We need the base of a small tracked classroom robot, 4,000 a year, without a press die. Measure x rearward from the front axle, y from the centre line, and depth from the top face, which lies 49 mm above the floor.

- Two gearmotors, 25 mm across and 55 long: left at x 0, right at x 80, axes 20.5 deep. Each has a 7 mm boss and two M3 threads 17 apart, level with the axis. Stall torque is 0.15 N m. They must come out singly.
- Idlers on M4 axles at the other two corners, same depth, adjustable 3 mm each way. Their spacers stand at y 35; 12 N acts at y 63.5.
- On top, M3: deck pillars at x 26 and 44, y ±16; cell holder at x 70, y ±20. Each front pillar presses with 83 N, each rear one pulls with 59 N.
- Below, M3: sensor pillars at x 26, y ±9.
- A 16 mm grommet at x 36, y 0.

Floor strips are 6 mm high.

Everything bolts to flat faces at right angles, so one folded sheet does it: 1.5 mm aluminium 5052-H32, laser-cut, bent on a brake and anodised.

The tray is 120 x 70 x 35 mm and open below. The two motors can't lie end to end in 67 mm, but at opposite ends each has room. The walls reach 2 mm below the motors and still clear the floor by 14 mm.

Each boss sits in a 7.2 mm slot that runs out through the wall's lower edge, so a motor drops out downward once its track, sprocket and screws are off. At stall the two screws, 17 mm apart, take 0.15 / 0.017 = 9 N each. The idler slots are 10.3 x 4.3 mm: an M4 clearance plus 3 mm each way.

The flanges stop short of each other at the corners, where the blank is relieved, so all four fold without tearing. Vents of 4.5 mm on an 8 mm grid fill both ends and the front of the top.

CAD program (build123d, mm):

```python
"""Chassis. A tray, open below, with its top at z = 0."""

import math
from build123d import *

def in_row(count, pitch):
    return [(k - (count - 1) / 2) * pitch for k in range(count)]


M3_CLEAR = 3.2
M4_CLEAR = 4.3
GRID = 8
PITCH = 8
TEETH = 20
WHEELBASE = 80
BAR_HEIGHT = 3
PITCH_R = PITCH / 2 / math.sin(math.pi / TEETH)
AXLE_Z = PITCH_R + BAR_HEIGHT
TRACK_TAKE_UP = 3
SHEET, BEND_R, CHASSIS_HALF, CHASSIS_DEPTH, OVERHANG, FLANGE_CORNER_R = 1.5, 1.5, 35, 35, 20, 3
CORNER_RELIEF, CORNER_GAP = 3.5, 2
CHASSIS_TOP = AXLE_Z + 20.5
VENT_D, VENT_ROWS, VENT_COLUMNS, TOP_VENT_X, END_VENT_DROP = 4.5, 3, 7, -1, 18
LEAD_HOLE_X, LEAD_HOLE_D = 36, 16
DECK_PILLARS = [(x, y) for x in (26, 44) for y in (-16, 16)]
LINE_PILLARS = [(26, -9), (26, 9)]
BOSS_D = 7
MOTOR_HOLES = 17
HOLDER_X = 70
HOLDER_SCREWS = [(HOLDER_X, -20), (HOLDER_X, 20)]
MOTOR_SCREWS = [(x, 0) for x in in_row(2, MOTOR_HOLES)]
AXLE_DROP, BOSS_SLOT = CHASSIS_TOP - AXLE_Z, BOSS_D + 0.2
NOTCH_L = CHASSIS_DEPTH - AXLE_DROP + BOSS_SLOT + 1
WALL_SLOTS = [(-WHEELBASE / 2, AXLE_DROP + (NOTCH_L - BOSS_SLOT) / 2, NOTCH_L, BOSS_SLOT, 90), (WHEELBASE / 2, AXLE_DROP, M4_CLEAR + 2 * TRACK_TAKE_UP, M4_CLEAR, 0)]


def chassis_holes():
    """(u, v, d) for the top (x, y), an end flange (y, drop) and the left wall (x, drop); x counts from the chassis's middle."""
    mid = WHEELBASE / 2
    vents = [(a, b) for a in in_row(VENT_ROWS, GRID) for b in in_row(VENT_COLUMNS, GRID)]
    top = [(TOP_VENT_X + a - mid, b, VENT_D) for a, b in vents] + [(LEAD_HOLE_X - mid, 0, LEAD_HOLE_D)]
    top += [(x - mid, y, M3_CLEAR) for x, y in DECK_PILLARS + LINE_PILLARS + HOLDER_SCREWS]
    end = [(b, END_VENT_DROP + a, VENT_D) for a, b in vents]
    wall = [(x - mid, AXLE_DROP, M3_CLEAR) for x, _ in MOTOR_SCREWS]
    return top, end, wall


half_length, outer = WHEELBASE / 2 + OVERHANG, SHEET + BEND_R
top, end, wall = chassis_holes()
with BuildPart() as chassis:
    with BuildSketch():
        Rectangle(2 * (half_length - outer), 2 * (CHASSIS_HALF - outer))
        with GridLocations(2 * half_length, 2 * CHASSIS_HALF, 2, 2):
            Rectangle(2 * CORNER_RELIEF, 2 * CORNER_RELIEF, mode=Mode.SUBTRACT)
        for x, y, d in top:
            with Locations((x, y)):
                Circle(d / 2, mode=Mode.SUBTRACT)
    extrude(amount=-SHEET)
    for turn, out, half, holes in ((0, CHASSIS_HALF, half_length, wall), (180, CHASSIS_HALF, half_length, wall), (90, half_length, CHASSIS_HALF, end), (270, half_length, CHASSIS_HALF, end)):
        with BuildSketch(Plane.YZ.rotated((0, 0, turn))), Locations((outer - out, -outer)):
            Circle(outer)
            Circle(BEND_R, mode=Mode.SUBTRACT)
            Rectangle(outer, outer, align=(Align.MAX, Align.MIN), mode=Mode.INTERSECT)
        extrude(amount=half - CORNER_RELIEF, both=True)
        with BuildSketch(Plane.XZ.rotated((0, 0, turn)).offset(out)) as flange:
            with Locations((0, -(CHASSIS_DEPTH + outer) / 2)):
                Rectangle(2 * (half - CORNER_GAP), CHASSIS_DEPTH - outer)
            fillet(flange.vertices().group_by(Axis.Y)[0], FLANGE_CORNER_R)
            for u, drop, d in holes:
                with Locations((u, -drop)):
                    Circle(d / 2, mode=Mode.SUBTRACT)
            for u, drop, length, width, angle in WALL_SLOTS if holes is wall else ():
                with Locations((u, -drop)):
                    SlotOverall(length, width, rotation=angle, mode=Mode.SUBTRACT)
        extrude(amount=-SHEET)

result = chassis.part
```
